A toy robot has a light in its belly. This part covers the lamp and spreads a red glow over a long, tapering field. We need 100,000 a year.

Datum: the foot of the seat, on the centre line, heights measured vertically.
- The seat leans 9.3 degrees forward at the top. It is 80.3 mm high, 29.9 wide at the top and 12.7 at the foot, with corner radii of 6.15 and 4.15.
- A ledge about 2.5 wide runs round a reflector trough 4.4 deep. The trough's floor is 1.6 thick.
- Two level holes of 3.2 mm pass through that floor at heights 10.15 and 71.15.
- A 5 mm lamp points forward at height 47; its tip ends 0.9 behind the seat.
- The seat lies about 1 mm under the surrounding skin.
- Indoor use. Children will pick at the edge. It takes no screws and carries no load.

The part has to glow, sit in a shallow seat and give fingernails little to catch. Tinted SAN is clear and stiff enough for a cover that carries nothing, and injection moulding forms the facets and pegs in one shot. The plate's upright edge narrows toward the front by 1 degree and the grooves widen toward it by 5 degrees a side; without this draft they would drag in the cavity.

The plate is 2.1 mm thick, so it stands about 1 mm proud of the skin. A 0.6 mm bevel runs round its front edge. The outline leaves 0.35 mm to the seat all round at the back. The back stays flat because the backlight panel described below lies only 0.3 mm behind it.

Diamond facets cover the front, with grooves 0.3 mm deep and 0.6 wide at the floor. They give the front its pattern, but can't break up the bright spot of a single lamp: the facets and the groove floors are flat and parallel to the back, so most of the light goes straight through, and the lamp would show as a spot little wider than its own 5 mm in a field 75 mm long. A matt back would not cure this, because the lamp is too near: from the foot of its dome, 3.4 mm behind the seat, a 60 degree beam lights a patch only 5 + 2 x 3.4 x tan 30° = 9 mm wide. To light the whole field, an edge-lit backlight panel must take the lamp's place, and the lamp's designer is asked for it. It is 3 mm thick and 75 long, and is cut to the outline of the trough's floor less 0.3 all round. Its holes for the two pegs are 4.2 mm wide, because the level pegs cross the leaning panel at 9.3 degrees and need 3 / cos 9.3° + 3 x tan 9.3° = 3.5 mm. Foam tape 1 mm thick holds it to the trough's floor and leaves room for thin leads, which leave by the lamp's hole. Its printed dots, denser away from its own light source, spread the glow to the ends. The model below doesn't have this panel yet, and until it is fitted the lens doesn't spread the glow over the field. A plain border is left round the facets.

Two pegs, 2.9 mm at the tip, enter the 3.2 mm holes. They reach 6.5 mm behind the seat, through the trough's floor and 0.5 beyond. They locate the lens while the glue on the ledge sets.

The part in CadQuery (millimetres):

```python
"""Belly lens. z is up and the front faces -y. The foot of the seat, on the centre line, lies at x = 0, y = -39.7, z = 52.85."""

import math
import cadquery as cq

THIN = 1.6
DRAFT = 1.0  # degrees; the pegs take half of it on each side
FACET_PITCH, FACET_W, FACET_DEEP = 3.4, 0.6, 0.3
PEG_D = 3
LENS_TOP, LENS_FOOT, LENS_HALF = 133, 53, (14.8, 6.2)
LENS_Y, LENS_SLOPE, LENS_T = -52.9, 0.1645, 2.1  # its seat at the top; lean; thickness
LENS_PEGS = (124, 63)
TROUGH = 4.4
LENS_PEG_L = TROUGH + THIN + 0.5
LEAN = math.tan(math.radians(DRAFT))
EDGE_DRAFT = (LENS_T - 0.6) * LEAN  # by so much the plate's upright edge narrows toward the front
GROOVE_LEAN = math.tan(math.radians(5))  # each side of a groove leans so; FACET_W is the width of its floor


def post(at, way, d, length, lean=LEAN / 2):
    """A round post of diameter d at its tip, growing with its draft along way."""
    return cq.Solid.makeCone(d / 2, d / 2 + length * lean, length, cq.Vector(*at), cq.Vector(*way))


def diamonds(outline, angle=45):
    """The lattice of facets between the grooves, inside a flat outline: the top of each, and its root FACET_DEEP under the grooves' floor."""
    box = outline.BoundingBox()
    count = int(box.DiagonalLength / FACET_PITCH / 2) + 1
    run, rise = FACET_PITCH / math.cos(math.radians(angle)) / 2, FACET_PITCH / math.sin(math.radians(angle)) / 2
    middle, land = cq.Vector(box.center.x, box.center.y, 0), 1 - FACET_W / FACET_PITCH
    spots = [
        middle + cq.Vector(i * run, j * rise, 0)
        for i in range(-2 * count, 2 * count + 1)
        for j in range(-2 * count, 2 * count + 1)
        if (i + j) % 2 == 0
    ]
    corners = [cq.Vector(run * land, 0, 0), cq.Vector(0, rise * land, 0), cq.Vector(-run * land, 0, 0), cq.Vector(0, -rise * land, 0)]
    flare = 2 * FACET_DEEP * GROOVE_LEAN / (FACET_PITCH - FACET_W)

    def inside(p):
        return outline.distance(cq.Vertex.makeVertex(p.x, p.y, p.z)) < 1e-6

    return [
        [cq.Face.makeFromWires(cq.Wire.makePolygon([p + c * k for c in corners], close=True)) for k in (1 - flare, 1 + flare)]
        for p in spots
        if all(inside(p + c * 0.8) for c in corners)
    ]


def lens_outline(grow):
    foot, top = LENS_FOOT - grow, LENS_TOP + grow
    wide, narrow = LENS_HALF[0] + grow, LENS_HALF[1] + grow
    return (
        cq.Sketch()
        .polygon([(narrow, foot), (wide, top), (-wide, top), (-narrow, foot), (narrow, foot)])
        .vertices(">Y")
        .fillet(6 + grow)
        .reset()
        .vertices("<Y")
        .fillet(4 + grow)
        .reset()
        .faces()
        .val()
    )


def lens_y(z):
    return LENS_Y + LENS_SLOPE * (LENS_TOP - z)


def on_lens(face, behind):
    """A flat outline of (x, z) laid on the lens's seat, or so far behind it."""
    return face.transformGeometry(
        cq.Matrix([[1, 0, 0, 0], [0, -LENS_SLOPE, -1, lens_y(0) + behind], [0, 1, 0, 0], [0, 0, 0, 1]])
    )


def lens_step(grow, front, behind, flared=0.0):
    wires = [on_lens(lens_outline(grow + g), y).outerWire() for g, y in ((flared, front), (0, behind))]
    return cq.Workplane(obj=cq.Solid.makeLoft(wires, True))


facets = [
    cq.Solid.makeLoft([on_lens(top, -LENS_T).outerWire(), on_lens(root, 2 * FACET_DEEP - LENS_T).outerWire()], True)
    for top, root in diamonds(lens_outline(-2.8), 33)
]
pegs = [post((0, lens_y(z) + LENS_PEG_L, z), (0, -1, 0), PEG_D - 0.1, LENS_PEG_L + 0.5) for z in LENS_PEGS]

lens = (
    lens_step(-0.2, 0.6 - LENS_T, 0, -EDGE_DRAFT)
    .union(lens_step(-0.2 - EDGE_DRAFT, -LENS_T, 0.6 - LENS_T, -0.6))
    .cut(lens_step(-2.2, -LENS_T - 1, FACET_DEEP - LENS_T, (FACET_DEEP + 1) * GROOVE_LEAN))
    .union(cq.Workplane().newObject(facets))
    .union(cq.Workplane().newObject(pegs))
)

result = lens
```
